- Upper shell of a pool cleaner's valve unit: joins a lower shell to a screwed-in pipe and carries a clamping ring.
- Datum: lower shell's top face; up positive.
- Lower shell: bore 49.0 mm from -18 to -12, then 49.6, opening 0.6 degrees a side. Two opposite sides have three windows 4 x 3.8, 7.5 apart, at -9.
- Pipe: right-hand thread 42 mm, pitch 3, two turns centred from 64.6 to 70.6, starting 101 degrees from the windows' axis. O-ring at 76.5 on a 48.8 mm land; flange underside at 81.3.
- Clamping ring: foot at 59, core 32 mm, seven 2 mm fins to 38.7, mostly 55 degrees apart, at any angle. Pressed down with 190 N; water passes round it.
- Valve: comes in from below and stands in the bore, 37 mm across, up to 54; its 29 mm pipe rises through the clamping ring.
- Seals: O-rings 46 x 1.5, both joints.
- Passes a 55.9 mm opening.
- No unscrewing cores. Pool water; 40,000 yearly.

Three features crowd the bore: thread, seal and ledges. All must come off two straight cores. The thread is therefore three teeth of 52 degrees, and three ledges of 57 degrees lie between them, where the upper core's fingers can reach.

Any 57 degree ledge catches at least one fin, since the fins stand 55 degrees apart or less. The gaps between ledges let water through. With 63 N on each, the root, about 21 mm wide and 4.1 mm deep, sees some 4 MPa.

Below, a spigot with six barbs snaps into the windows. Its O-ring groove leaves 1.2 mm of wall, the thinnest place. Above, a 49 mm counterbore receives the pipe's O-ring and seals wherever the pipe stops. Both rings are squeezed 23%. The barrel is 52 mm across and its top band 53.2, so it passes the opening. It is moulded in ASA.

CAD program (CadQuery, mm):

```python
"""Upper shell. Six barbs hold its spigot in the lower shell; an O-ring below their windows seals the joint. The brief's datum lies at Z = 76 (JOINT_S); up is +Z."""

import math
import cadquery as cq

DRAFT, SHUT_OFF_DRAFT = 0.6, 3
PLAY = 0.25
THREAD_PITCH = 3
THREAD_DEPTH = 1.3
THREAD_FLANK = 15
TOOTH_T = 1.35
FLANK_GAP = 0.02
PIPE_THREAD_R = 21
PIPE_THREAD_S = 140.6
BARREL_TEETH = (90, 210, 330)
BARREL_TOOTH_SPAN = 52
JOINT_S = 76
SPIGOT_S, SPIGOT_R, SPIGOT_STEP_S, SPIGOT_STEP, SPIGOT_PLAY = 58, 24.5, 64, 0.3, 0.1
NOSE_SEAL_S = 61
GLAND_W = 2.1
GLAND_DEPTH = 1.15
BARREL_R, BARREL_BORE_R, BAND_S, BAND_R, BARREL_TOP_S, COUNTERBORE_S = 26, 22.2, 134, 26.6, 156, 148.6
BARBS, BARB_S, BARB_PITCH, BARB_W, BARB_H, BARB_OUT, CASSETTE_TURN = 3, 67, 7.5, 3, 3.4, 0.7, -62
WEDGE_S = 135
LEDGE_R, LEDGE_T, LEDGE_SPAN = 16.2, 2, 58
LUG_ANGLE = 17
CUFF_TURN = -68
TAN_DRAFT = math.tan(math.radians(DRAFT))
PIPE_TURN = CUFF_TURN + LUG_ANGLE


def polar(r, degrees):
    return r * math.cos(math.radians(degrees)), r * math.sin(math.radians(degrees))


def tan(degrees):
    return math.tan(math.radians(degrees))


def sector(inner, outer, span):
    """Part of a ring, centred on +X."""
    return (
        cq.Workplane("XY")
        .moveTo(*polar(inner, -span / 2))
        .lineTo(*polar(outer, -span / 2))
        .threePointArc((outer, 0), polar(outer, span / 2))
        .lineTo(*polar(inner, span / 2))
        .threePointArc((inner, 0), polar(inner, -span / 2))
        .close()
    )


def turned(body, degrees):
    return body.rotate((0, 0, 0), (0, 0, 1), degrees)


def helical_tooth(major, root, crest, level, start, span):
    """A length of right-hand thread between two radii; it starts at that level and angle, and is TOOTH_T thick at half the outside thread's depth."""
    half = lambda r: TOOTH_T / 2 + (r - major + THREAD_DEPTH / 2) * math.copysign(tan(THREAD_FLANK), root - crest)
    path = cq.Wire.makeHelix(THREAD_PITCH, THREAD_PITCH * span / 360, major)
    tooth = (
        cq.Workplane("XZ")
        .polyline([(root, -half(root)), (crest, -half(crest)), (crest, half(crest)), (root, half(root))])
        .close()
        .sweep(path, isFrenet=True)
    )
    return turned(tooth, start).translate((0, 0, level))


def tooth_levels(level, turn, angles):
    """Where inside teeth at those angles bear on the second turn of an outside thread that is turned so far against them."""
    return [level + TOOTH_T + FLANK_GAP + THREAD_PITCH * (1 + (angle - turn - 90) / 360) for angle in angles]


def inside_thread(major, levels, angles, span):
    return [
        helical_tooth(major, major + 2 * PLAY, major - THREAD_DEPTH + PLAY, level - THREAD_PITCH * span / 720, angle - span / 2, span)
        for level, angle in zip(levels, angles)
    ]


BARREL_LEVELS = tooth_levels(PIPE_THREAD_S, PIPE_TURN - CASSETTE_TURN, BARREL_TEETH)


def drafted(r, length):
    """The radius that a core of radius r has grown to after that length."""
    return r + length * TAN_DRAFT


def spigot_seat(s):
    """The lower shell's bore above its step, wide enough for the O-ring to pass the snap windows unharmed."""
    return drafted(SPIGOT_R + SPIGOT_STEP, s - SPIGOT_STEP_S)


BARREL_WAIST_R = drafted(BARREL_BORE_R, SPIGOT_S - BARREL_LEVELS[1])
BARREL_BORE = [
    (SPIGOT_R + 0.6, BARREL_TOP_S),
    (SPIGOT_R + 0.03, BARREL_TOP_S - 1.2),
    (SPIGOT_R - 0.03, COUNTERBORE_S + 0.4),
    (BARREL_WAIST_R + 0.05, COUNTERBORE_S),
    (BARREL_WAIST_R, BARREL_LEVELS[1]),
    (BARREL_BORE_R, SPIGOT_S),
]
LEDGE_ANGLES = [angle + 180 / len(BARREL_TEETH) for angle in BARREL_TEETH]


def gland(s):
    """Profile points of an O-ring's groove, upward; it seals in a bore of SPIGOT_R."""
    land, floor = SPIGOT_R - SPIGOT_PLAY, SPIGOT_R - GLAND_DEPTH
    return [(land, s - GLAND_W / 2 - 0.1), (floor, s - GLAND_W / 2), (floor, s + GLAND_W / 2), (land, s + GLAND_W / 2 + 0.1)]


def ledge_reliefs():
    """Over each ledge the bore is relieved for the finger of the core that forms it"""
    height = COUNTERBORE_S + 1 - WEDGE_S
    bottom = sector(LEDGE_R - 2, BARREL_BORE_R, LEDGE_SPAN).val()
    # Sharp corners all the way up
    top = bottom.offset2D(height * tan(SHUT_OFF_DRAFT), "intersection")[0].translate(cq.Vector(0, 0, height))
    relief = cq.Workplane(obj=cq.Solid.makeLoft([bottom, top])).translate((0, 0, WEDGE_S))
    return [turned(relief, angle) for angle in LEDGE_ANGLES]


spigot = lambda s: spigot_seat(s) - SPIGOT_PLAY
land = SPIGOT_R - SPIGOT_PLAY
low, high = BARB_S - BARB_H / 2, BARB_S + BARB_H / 2
barb_bars = cq.Workplane("XY").rarray(1, BARB_PITCH, 1, BARBS).rect(3 * BARREL_R, BARB_W).extrude(JOINT_S)
barbs = (
    cq.Workplane("XZ")
    .polyline([
        (SPIGOT_R - 1, low),
        (spigot(low) - 0.1, low),
        (spigot(high) + BARB_OUT, high - 0.8),
        (spigot(high) + BARB_OUT, high),
        (SPIGOT_R - 1, high),
    ])
    .close()
    .revolve(360, (0, 0, 0), (0, 1, 0))
    .intersect(barb_bars)
)

# The clamping ring stands on three ledges, which lie between the teeth of the thread
ledge_ring = (
    cq.Workplane("XZ")
    .polyline([
        (LEDGE_R - 1, WEDGE_S),
        (LEDGE_R - 1, WEDGE_S - LEDGE_T + 0.5),
        (BARREL_R, WEDGE_S - 3 * LEDGE_T),
        (BARREL_R, WEDGE_S),
    ])
    .close()
    .revolve(360, (0, 0, 0), (0, 1, 0))
)
ledge = (
    sector(LEDGE_R, BARREL_BORE_R, LEDGE_SPAN - 1)
    .extrude(3 * LEDGE_T, taper=SHUT_OFF_DRAFT)
    .rotate((0, 0, 0), (1, 0, 0), 180)
    .translate((0, 0, WEDGE_S))
    .intersect(ledge_ring)
)

barrel = (
    cq.Workplane("XZ")
    .polyline([
        (land - 0.5, SPIGOT_S),
        (land, SPIGOT_S + 0.8),
        *gland(NOSE_SEAL_S),
        (land, SPIGOT_STEP_S),
        (spigot(SPIGOT_STEP_S), SPIGOT_STEP_S + 1),
        (spigot(JOINT_S), JOINT_S),
        (BARREL_R, JOINT_S),
        (BARREL_R, BAND_S - 0.5),
        (BAND_R, BAND_S),
        (BAND_R, BARREL_TOP_S - 2),
    ])
    .threePointArc((BAND_R - 0.15, BARREL_TOP_S - 0.9), (BAND_R - 0.6, BARREL_TOP_S))
    .polyline(BARREL_BORE, includeCurrent=True)
    .close()
    .revolve(360, (0, 0, 0), (0, 1, 0))
)
for relief in ledge_reliefs():
    barrel = barrel.cut(relief)
barrel = barrel.union(barbs)
for angle in LEDGE_ANGLES:
    barrel = barrel.union(turned(ledge, angle))
for tooth in inside_thread(PIPE_THREAD_R, BARREL_LEVELS, BARREL_TEETH, BARREL_TOOTH_SPAN):
    barrel = barrel.union(tooth)

result = barrel
```
